Four filling nozzles hang in clamps on a pair of horizontal rods, one above the other. Design the rod; two a machine, 400 a year.

From the rod's middle:
- A block at each end, centred at ±75 and 12 wide, has a 6 mm reamed bore. An M3 screw crosses each bore at ±75, right through the rod's middle, and ties block and rod to the head. A set screw in the block takes up the play.
- The clamps are 15 wide with the same bore. They are slid by hand to set the nozzles' spacing, then locked by a set screw on the upper rod.

Take the worst load as 20 N of extra equipment hung on one rod at its middle; the nozzles must not visibly dip. Product drips on the rods, and they are wiped with water and detergent.

Clamps that slide by hand want a smooth, round rod that doesn't rust, so it is turned and ground from 303 stainless. At 5.95 mm it has 0.05 of play in the reamed bores: enough to slide, and little for the set screws to take up.

The length is 162, flush with the outer faces of the end blocks. Both ends have 0.5 chamfers, so the clamps thread on without scratching their bores.

Between the blocks 138 mm are free. With 20 N in the middle the stress is 20 × 138 / 4 / 20.7 = 33 MPa and the sag 20 × 138³ / (48 × 193,000 × 61.5) = 0.09 mm, which nobody will see.

Two 3.4 cross holes at ±75 let the M3 screws through and leave 1.3 mm of metal on either side. They lie inside the blocks, away from the greatest bending.

CAD program (OpenSCAD, mm):

```openscad
// Nozzle rod.

$fn = 96;

HEAD_FOOT_W = 162;
ROD_D = 6;
ROD_PLAY = 0.05;
ROD_BLOCK_W = 12;
CLEAR_3 = 3.4;
SIDES = [-1, 1];
ROD_SCREW_X = (HEAD_FOOT_W - ROD_BLOCK_W) / 2;
CHAMFER = 0.5;

// A round bar centred on z, both ends chamfered.
module chamfered_rod(d, h, c) {
    rotate_extrude()
        polygon([
            [0, -h / 2],
            [d / 2 - c, -h / 2],
            [d / 2, -h / 2 + c],
            [d / 2, h / 2 - c],
            [d / 2 - c, h / 2],
            [0, h / 2]
        ]);
}

difference() {
    chamfered_rod(ROD_D - ROD_PLAY, HEAD_FOOT_W, CHAMFER);

    // Screw holes across the rod
    for (s = SIDES)
        translate([0, 0, s * ROD_SCREW_X])
            rotate([90, 0, 0])
                cylinder(d = CLEAR_3, h = ROD_D, center = true);
}
```
